- Closes the gearcase of a small drive wheel unit and carries the inner ends of its shafts. Datum in mm: wheel axis (0, 0); nothing below z = 0.
- The ABS housing's rim, at z = 13.65, lies 0.1 inside a line drawn tight round discs (x, y, r): (0, 55.65, 17.4), (−16.6, 27, 4.2), (0, 0, 19.5), (17.6, 24.5, 4.2), with a hollow of r 18 at (32.8, 42). Its spigot, 1.15 inside that line, reaches down to z = 12.5.
- Housing posts for 2.3 × 8 screws: z = 12.5 at (−16.6, 27), (17.6, 24.5), (±9.8, −11.7); z = 6.5 at (±8, 65.1).
- Pins, fixed in the housing, at y = 43.4, 30.4, 16: diameters 2, 2, 2.5, ends at z = 1.7, 3.5, 7. Gear hubs start at z = 3.6, 7.6, 12.6; gear wheels at z = 2.5, 6.5, 10.5.
- Axle bush 3 × 6 × 4, from z = 2.8; the axle's end reaches down to z = 2.4. The motor's pinion, 7.4 across, turns at (0, 55.65) from z = 2.3.
- Up to 50 N sideways at this end of the third pin.
- PAO grease with PTFE inside, which does not craze ABS; dust outside; 200,000 a year.

The cover must place three pins and a bush against the housing, so it is moulded in the same ABS and both move alike. The floor is 1.8 mm thick.

The pins are fixed elsewhere, so their seats here are loose, by 0.05 mm at the floor and, with the draft, by 0.10 to 0.18 mm at the mouth, with 0.7 mm of room under each pin so that a long one can't hold the cover open. The boss round each pin stops 0.2 mm short of its gear's hub and takes its thrust. The bush sits in six crush ribs.

The third pin's boss is the tallest of the three and takes 50 N. Two ribs, 6.4 mm high, run from it to the side screws and carry that load out. They stay 2.3 mm under the third gear's wheel. A lower rib, 3 mm high, runs under the raised gears.

A step round the rim goes over the housing's spigot and keeps grease in without a gasket. The six screw heads are sunk, so nothing stands proud of the outer face.

The part in FreeCAD (millimetres):

```python
"""Left cover."""

import math
import FreeCAD as App
import Part
from FreeCAD import Vector

DRAFT, FINE_DRAFT = 1.0, 0.6  # short walls; tall walls, ribs and bores
WALL, FLOOR, RIB = 2.0, 1.8, 1.1
LEAD_IN, ROOT_R = 0.3, 0.5
SEAT_PLAY, CRUSH, CRUSH_RIB_R = 0.05, 0.1, 0.3  # on the diameter: a cored seat is held to 0.05 and is loose, its crush ribs are tight
STAGES = [(0.5, 12, 37, 3, 0.1), (0.5, 13, 39, 3, 0.13), (0.6, 13, 35, 4, 0.1), (0.8, 12, 28, 6, 0.13)]
FLOOR_GAP, PLANE_GAP, END_PLAY = 0.7, 1, 0.2  # end play at each face: overlapping wheels stay 0.6 apart
GEAR_WEB = 1.7
HUB_STEP = 0.2
CENTRES = [m * (z1 + z2) / 2 for m, z1, z2, _, _ in STAGES]
MOTOR_Y, *PIN_Y = [sum(CENTRES[k:]) for k in range(4)]
PLANE_Z = [FLOOR + FLOOR_GAP + PLANE_GAP * k + sum(stage[3] for stage in STAGES[:k]) for k in range(4)]  # each wheel's underside
GEAR_FOOT = [PLANE_Z[k] + STAGES[k][3] - GEAR_WEB - HUB_STEP for k in range(3)]  # thrust faces of the compound gears' hubs
PINS = [(2, 12, 1.7), (2, 16, 3.5), (2.5, 20, 7)]  # diameter, length, height of the plain lower end
PIN_ROOM = 0.7  # under each pin, so that the longest one lets the cover shut
SEAM_Z = 12.5
LIP_H = 1
LIP_W = 0.9
COVER_INSET = 0.1
COLLAR_R = 17.4
TAIL_R, SCREW_EDGE, HEAD_SCREW_R = 19.5, 4.2, 12.4
SIDE_SCREWS = [(-16.6, 27), (17.6, 24.5)]
CASE = [(0, MOTOR_Y, COLLAR_R), (*SIDE_SCREWS[0], SCREW_EDGE), (0, 0, TAIL_R), (*SIDE_SCREWS[1], SCREW_EDGE), (32.8, 42, -18)]
SCREW_CLEAR = 2.6
HEAD_POST_Z = 6.5
SCREW_BOSS_D = 7.4
COUNTERBORE_D = 5
PIN_BOSS_WALL, SPINE_H, STAY_H = 1.4, 3, 6.4
TAIL_D = 3
BUSH_L, TAIL_BUSH_Z, BUSH_WALL = 4, 2.8, 1.7


def polar(r, angle, about=(0, 0)):
    return (about[0] + r * math.cos(math.radians(angle)), about[1] + r * math.sin(math.radians(angle)))


MOTOR = (0, MOTOR_Y)
COVER_SCREWS = ([(at, SEAM_Z) for at in SIDE_SCREWS]
                + [(polar(TAIL_R - SCREW_EDGE, a), SEAM_Z) for a in (230, 310)]
                + [(polar(HEAD_SCREW_R, a, MOTOR), HEAD_POST_Z) for a in (50, 130)])


def outline(discs, z, grow=0.0):
    """An outline drawn tight round discs (x, y, r), anticlockwise; a negative r is a hollow."""
    following = discs[1:] + discs[:1]
    out = []  # direction in which each straight side faces
    for (xa, ya, ra), (xb, yb, rb) in zip(discs, following):
        along = math.atan2(yb - ya, xb - xa)
        out.append(math.degrees(along - math.acos((ra - rb) / math.hypot(xb - xa, yb - ya))))
    edges = []
    for k, (x, y, r) in enumerate(discs):
        turn = (out[k] - out[k - 1] + 90) % 360 - 90  # negative round a hollow
        start, middle, end = [Vector(*polar(r + grow, out[k - 1] + turn * t, (x, y)), z) for t in (0, 0.5, 1)]
        xn, yn, rn = following[k]
        edges.append(Part.Arc(start, middle, end).toShape())
        edges.append(Part.makeLine(end, Vector(*polar(rn + grow, out[k], (xn, yn)), z)))
    return Part.Wire(edges)


def drafted(discs, z, to_z, grow=0.0, angle=FINE_DRAFT, corner=0.0):
    """Extrudes a level outline up or down to to_z, narrowing on the way; corner rounds the far edge."""
    narrowing = abs(to_z - z) * math.tan(math.radians(angle))
    prism = Part.makeLoft([outline(discs, z, grow), outline(discs, to_z, grow - narrowing)], True, True)
    if corner:
        prism = prism.makeFillet(corner, [e for e in prism.Edges if abs(e.CenterOfMass.z - to_z) < 1e-4])
    return prism


def boss(at, d, tip_z, root_z):
    """A round boss or core pin, d across at its tip, that widens toward its root."""
    root_r = d / 2 + abs(root_z - tip_z) * math.tan(math.radians(FINE_DRAFT))
    if tip_z > root_z:
        return Part.makeCone(root_r, d / 2, tip_z - root_z, Vector(*at, root_z))
    return Part.makeCone(d / 2, root_r, root_z - tip_z, Vector(*at, tip_z))


def seat(at, d, mouth_z, floor_z):
    """A hole with a lead-in at its mouth, d across at its floor, that widens toward the mouth."""
    mouth = d / 2 + (mouth_z - floor_z) * math.tan(math.radians(FINE_DRAFT))
    bore = Part.makeCone(d / 2, mouth, mouth_z - LEAD_IN - floor_z, Vector(*at, floor_z))
    lead_in = Part.makeCone(mouth, mouth + LEAD_IN, LEAD_IN, Vector(*at, mouth_z - LEAD_IN))
    return bore.fuse(lead_in)


def crush_ribs(at, d, mouth_z, floor_z, ribs):
    """Straight ribs in a drafted seat: they crush, and take up the moulding's scatter without splitting the boss."""
    full = mouth_z - 2 * LEAD_IN
    shapes = []
    for k in range(ribs):
        x, y = polar((d - CRUSH) / 2 + CRUSH_RIB_R, k * 360 / ribs, at)
        rib = Part.makeCylinder(CRUSH_RIB_R, full - floor_z, Vector(x, y, floor_z))
        nose = Part.makeCone(CRUSH_RIB_R, CRUSH_RIB_R / 3, LEAD_IN, Vector(x, y, full))
        shapes.append(rib.fuse(nose))
    return shapes


def make_left_cover():
    top = SEAM_Z + LIP_H
    cover = drafted(CASE, top, 0, -COVER_INSET, DRAFT, 3 * ROOT_R)
    cover = cover.cut(drafted(CASE, top, FLOOR, -WALL, DRAFT, ROOT_R))
    cover = cover.cut(drafted(CASE, top, SEAM_Z, -COVER_INSET - LIP_W, DRAFT))  # stepped seam
    # a rib under the raised gears, and two that take the third pin's side load to the screws
    cover = cover.fuse(drafted([(0, 0, RIB / 2), (0, PIN_Y[1], RIB / 2)], FLOOR, FLOOR + SPINE_H))
    for at in SIDE_SCREWS:
        cover = cover.fuse(drafted([(0, PIN_Y[2], RIB / 2), (*at, RIB / 2)], FLOOR, FLOOR + STAY_H))
    # sunk screw seats
    for at, z in COVER_SCREWS:
        depth = z - FLOOR
        far_r = COUNTERBORE_D / 2 - depth * math.tan(math.radians(FINE_DRAFT))
        cover = cover.fuse(boss(at, SCREW_BOSS_D, z, FLOOR))
        cover = cover.cut(Part.makeCone(COUNTERBORE_D / 2, far_r, depth, Vector(*at, 0)))
        cover = cover.cut(Part.makeCylinder(SCREW_CLEAR / 2, FLOOR, Vector(*at, depth)))
    # bosses that locate the pins' free ends and carry the gears
    for y, foot, (d, _, z) in zip(PIN_Y, GEAR_FOOT, PINS):
        cover = cover.fuse(boss((0, y), d + 2 * PIN_BOSS_WALL, foot - END_PLAY, FLOOR))
        cover = cover.cut(seat((0, y), d + SEAT_PLAY, foot - END_PLAY, z - PIN_ROOM))
        if z > FLOOR:
            cover = cover.cut(boss((0, y), d - 0.5, FLOOR, z))
    # seat of the tail bush
    mouth_z = TAIL_BUSH_Z + BUSH_L
    cover = cover.fuse(boss((0, 0), 2 * (TAIL_D + BUSH_WALL), mouth_z, FLOOR))
    cover = cover.cut(seat((0, 0), 2 * TAIL_D + SEAT_PLAY, mouth_z, TAIL_BUSH_Z))
    for rib in crush_ribs((0, 0), 2 * TAIL_D, mouth_z, TAIL_BUSH_Z, ribs=6):
        cover = cover.fuse(rib)
    cover = cover.cut(boss((0, 0), TAIL_D + 1.2, FLOOR, TAIL_BUSH_Z))
    return cover.removeSplitter()


result = make_left_cover()
Part.show(result)
```
